A housing covers the circuit board on the front end of a gantry's bridge. Cables enter through glands above the bridge, and this hood roofs them. It is welded to the housing, and both slide off together for service. 12 a year.

Datum: middle of the housing's front face, at its top edge. In mm:
- The housing is 177.8 wide and 51.4 deep, in 1.9 sheet, open on top.
- The bridge starts behind it, its top 1.6 below the datum.
- Inside stands a fixed plate, 141 wide and 85.5 high, with one top corner cut off by 33. The foam on its edge needs a gap of 3.5 all round.
- The glands reach 71.4 behind the front face. Their cables leave to the rear.
- A separate sheet closes the front.

Powder settles from above.

To squeeze the foam evenly, the hood has to run parallel to the fixed plate, 3.5 mm away, cut corner included. One strip of 1.9 mm DC01 does that: laser-cut, then folded five times into an upturned channel, 152 mm wide and 91 mm high.

Its feet turn outward to 177.8 mm. They rest on the housing's side walls, where they are welded, and close the step between the narrower hood and the wider housing. Behind the housing they run on over the bridge, 1.6 mm clear, so the cover slides off freely.

The hood is 74 mm deep, just past the ends of the glands. The rear stays open, because the cables leave there and the foam already seals further in. DC01 folds and welds well at this thickness, and the finished cover is painted as one.

CAD program (CadQuery, mm):

```python
"""Hood."""

import math
import cadquery as cq

SHEET, BEND_R = 1.9, 2
BRIDGE_W = 177.8
HOOD_W = 150
HOOD_H = 90
HOOD_CORNER = 36
HOOD_L = 74
HALF = SHEET / 2


def hood_block(offset, radius):
    """The hood as a solid block, offset from the sheet's middle line, with its upper bends."""
    x, top = HOOD_W / 2 + offset, HOOD_H + offset
    miter = offset * math.tan(math.radians(22.5))
    return (
        cq.Workplane("XZ")
        .polyline([
            (-x, 0),
            (-x, HOOD_H - HOOD_CORNER + miter),
            (HOOD_CORNER - HOOD_W / 2 - miter, top),
            (x, top),
            (x, 0),
        ])
        .close()
        .extrude(-HOOD_L)
        .edges("|Y and (not <Z)")
        .fillet(radius)
    )


def flange_bends(z):
    """Selects the edges at height z where the flanges meet the walls."""
    x = HOOD_W / 2 + SHEET
    return cq.selectors.BoxSelector((-x, 0, z - HALF / 2), (x, HOOD_L, z + HALF / 2))


flanges = cq.Workplane("XY").box(BRIDGE_W, HOOD_L, SHEET, centered=(True, False, False))

result = (
    hood_block(HALF, BEND_R + SHEET)
    .union(flanges)
    .edges("|Y")
    .edges(flange_bends(SHEET))
    .fillet(BEND_R)
    .cut(hood_block(-HALF, BEND_R))
    .edges("|Y")
    .edges(flange_bends(0))
    .fillet(BEND_R + SHEET)
)
```
